A 1.5 kg camera turret hangs in the nose of an unmanned helicopter on four rubber mounts. Design the deck that carries these mounts and also ties the two frame plates together there; 30 a year.

Datum: the turret's pan axis, at the level of the frame plates' lower edge.

- The plates' inner faces are at Y ±40, with 4.5 mm holes for M4 screws at X ±30, height 6.
- The mounts are 15 mm in diameter and 15 mm high, threaded M4 at both ends, at X ±50, Y ±26.
- They carry a plate whose underside is at height 18.
- The turret's motor, 63 mm across, passes up through the deck and may sway 4 mm any way.

Allow 150 N downward in a hard landing. Nothing may hang below the frame's edge except screw heads.

The heights settle the shape. A 15 mm mount under a plate at 18 must stand at 3, yet the side screws need metal round height 6. So I mill a 12 mm plate of 6061 and sink the mounts into pockets with a 3 mm floor.

The deck measures 128 x 80 mm. A 71 mm hole gives the motor its 4 mm of sway. Each pair of mounts shares one slot, 22 mm wide, which leaves 3.5 mm round the rubber and needs a single cut. Walls of 3 to 3.5 mm remain beside the slots and stiffen the thin floor. A hard landing puts about 38 N on each mount.

Screws enter the mounts from below through 4.5 mm holes. The M4 threads in the long edges are 10 mm deep and lie between slots and motor hole, where the plate has its full thickness.

The part in FreeCAD (millimetres):

```python
"""Turret deck. Ties the side frames together over the turret; the rubber mounts stand in its pockets."""

import math
import FreeCAD as App
import Part
from FreeCAD import Vector


def grid(us, vs):
    return [(u, v) for u in us for v in vs]


def both(size):
    return -size, size


PITCH = {3: 0.5, 4: 0.7, 5: 0.8, 6: 1.0, 8: 1.25, 12: 1.75}
CLEAR = {3: 3.4, 4: 4.5, 5: 5.5, 6: 6.6, 8: 9}
FRAME_Y = 40
SIDE_THREAD = 10
PAN_MOTOR_D = 63
ISOLATORS = [(-50, -26), (-50, 26), (50, -26), (50, 26)]
DECK_HALF, DECK_T, DECK_FLOOR, DECK_SIDE_X, TURRET_SWAY = 64, 12, 3, 30, 4
AXES = {"X": Vector(1, 0, 0), "Y": Vector(0, 1, 0), "Z": Vector(0, 0, 1)}
CENTRE = [(0, 0)]


def across(axis, at, u, v):
    """A point on the plane across an axis: (u, v) is (y, z) across X, (x, z) across Y and (x, y) across Z."""
    return {"X": Vector(at, u, v), "Y": Vector(u, at, v), "Z": Vector(u, v, at)}[axis]


def oblong(a, b, width):
    a, b = Vector(a[0], a[1], 0), Vector(b[0], b[1], 0)
    along = (b - a).normalize() * (width / 2)
    side = Vector(-along.y, along.x, 0)
    edges = [
        Part.LineSegment(a - side, b - side).toShape(),
        Part.Arc(b - side, b + along, b + side).toShape(),
        Part.LineSegment(b + side, a + side).toShape(),
        Part.Arc(a + side, a - along, a - side).toShape(),
    ]
    return Part.Face(Part.Wire(edges))


def hole(shape, d, axis, a, b, spots=CENTRE):
    direction = AXES[axis] * math.copysign(1, b - a)
    return shape.cut([Part.makeCylinder(d / 2, abs(b - a), across(axis, a, u, v), direction) for u, v in spots])


def tapped(shape, d, axis, a, b, spots=CENTRE):
    """A blind thread from a to b, drilled three pitches deeper."""
    shape = hole(shape, d, axis, a, b, spots)
    return hole(shape, d - PITCH[d], axis, b, b + math.copysign(3 * PITCH[d], b - a), spots)


def side_threads(shape, spots):
    for side in (1, -1):
        shape = tapped(shape, 4, "Y", side * FRAME_Y, side * (FRAME_Y - SIDE_THREAD), spots)
    return shape


x, y = ISOLATORS[-1]
deck = Part.makeBox(2 * DECK_HALF, 2 * FRAME_Y, DECK_T, Vector(-DECK_HALF, -FRAME_Y, 0))
deck = deck.makeFillet(3, [e for e in deck.Edges if e.BoundBox.ZLength > DECK_T / 2])
deck = hole(deck, PAN_MOTOR_D + 2 * TURRET_SWAY, "Z", 0, DECK_T)
for side in (1, -1):
    pocket = oblong((side * x, -y), (side * x, y), 22).extrude(Vector(0, 0, DECK_T - DECK_FLOOR))
    deck = deck.cut(pocket.translated(Vector(0, 0, DECK_FLOOR)))
deck = hole(deck, CLEAR[4], "Z", 0, DECK_FLOOR, ISOLATORS)
deck = side_threads(deck, grid(both(DECK_SIDE_X), [DECK_T / 2]))

result = deck
Part.show(result)
```
